- Side walls, floor and roof of a cell-culture chamber. A separate back adds 18 mm of depth; together they hold at least 190 L.
- Datum: centre of the mouth, at the front frame's face. Depth runs inward.
- Frame opening: 628 x 673 mm, corners R34. The liner slides in through it. A gasket grips its rim, 1 mm proud of the frame.
- The back joins at depth 502.
- Two bearers carry it: 20 mm wide, at x ±265, z −333.5.
- Each side wall takes shelf pins at depths 70 and 422, z −248 and 262, and bosses with 18 mm feet at z 293. Five trays hang there, each 73 N with its load and supports, 365 N in all.
- Foil heaters are stuck outside. The roof's is 560 mm across.
- 37 to 45 °C, 95% humidity, wiped with 70% ethanol; walls near 56 °C at full heat.
- 2,000 a year.

Wet air and ethanol call for stainless 304. One 1 mm strip is laser cut, rolled at four corners and closed with a single weld, then polished. The seam runs along the middle of the roof, where no pin, boss or bearer touches it.

Inside it measures 620 x 665 mm. With the back, the depth is 521 mm and the volume about 214 L. Outside it is 622 x 667 mm, which leaves 3 mm all round in the frame. That lets the foils pass and gives the gasket its place.

The corners have an inside radius of 30 mm, so a cloth reaches everywhere. A larger radius would cost flat surface that is already used up:
- The roof's flat part is 560 mm wide, exactly the heater's width.
- The side walls are flat up to z 302.5, and the bosses' feet reach z 302.
- The floor is flat to x ±280, and the bearers end at 275.

CAD program (CadQuery, mm):

```python
"""Liner. The origin is on the ground, under the middle of the cabinet's back; y runs forward, z up.
The brief's datum, the centre of the mouth at the frame's face, is at (0, 560, 568)."""

import cadquery as cq

TOP = 970
MID = 568  # height of the middle of chamber and doors
LINER, LINER_R, LINER_T = (620, 665), 30, 1
LINER_SEAM = 58
LINER_MOUTH = 561

depth = LINER_MOUTH - LINER_SEAM


def chamber(out):
    """The chamber's cross-section, grown all round, from seam to mouth."""
    return (
        cq.Workplane("XY", origin=(0, LINER_SEAM, MID))
        .box(LINER[0] + 2 * out, depth, LINER[1] + 2 * out, centered=(True, False, True))
        .edges("|Y")
        .fillet(LINER_R + out)
    )


slit = cq.Workplane("XY", origin=(0, LINER_SEAM, MID)).box(
    0.1, depth, TOP - MID, centered=(True, False, False)
)

result = chamber(LINER_T).cut(chamber(0)).cut(slit)
```
